- The neck of an animatronic is built from two upright side plates, 60 mm apart inside. A motor bracket on the outside of one is pushed and pulled by a rod; this part makes the other plate share that load.
- Datum: the neck's lift axis and the middle plane between the plates.
- The bracket is 8 mm thick and lies level, its mid-thickness 129 mm above the axis. It meets the side plate from 60 to 195 mm behind the axis.
- The rod runs fore and aft, with up to 2.5 kN either way. Its crank turns on a shaft 147 mm from the middle plane with a throw of 40 mm, so the full force acts up to 187 mm out.
- A 90 mm hole in each side plate ends 110 mm above the axis.
- Inside a skin, damp. 40 a year.

The rod pulls well outside the neck, so the bracket tries to twist the side plate that it sits on. A flat tie in line with the bracket carries that twist across to the second plate.

It is laser-cut S235, which welds to the side plates. It measures 135 x 60 mm: as long as the bracket's own joint, so the load passes straight through, and exactly as wide as the gap. It lies level at the bracket's mid-height and clears the holes below.

At 6 mm thick the bending is edgewise. The force acts up to 187 - 30 = 157 mm from the tie's joint, where the corners, rounded like the bracket's, leave 123 mm of edge: 2,500 N x 157 mm over 6 x 123² / 6 = 15,100 mm³ gives 26 MPa, little for S235. It needs no holes.

CAD program (CadQuery, mm):

```python
"""Cheek tie. Joins the cheeks (the side plates) in line with the turn motor's plate (the bracket), so that both take the turn rod's push.

x runs aft from the motor's shaft, 130 mm behind the lift axis; y = 0 is the middle plane; z = 0 is the tie's underside, 126 mm above the axis.
"""

import cadquery as cq

LEG_TUBE = ("box", 60, 60, 2.5)
CHEEK_T = 6
CHEEK_Y = LEG_TUBE[1] / 2
TURN_PLATE_X = (-70, 65)  # from and to, about the turn motor's shaft

thick = CHEEK_T
corner = 6

x0, x1 = TURN_PLATE_X

result = (
    cq.Workplane("XY")
    .center((x0 + x1) / 2, 0)
    .rect(x1 - x0, 2 * CHEEK_Y)
    .extrude(thick)
    .edges("|Z")
    .fillet(corner)
)
```
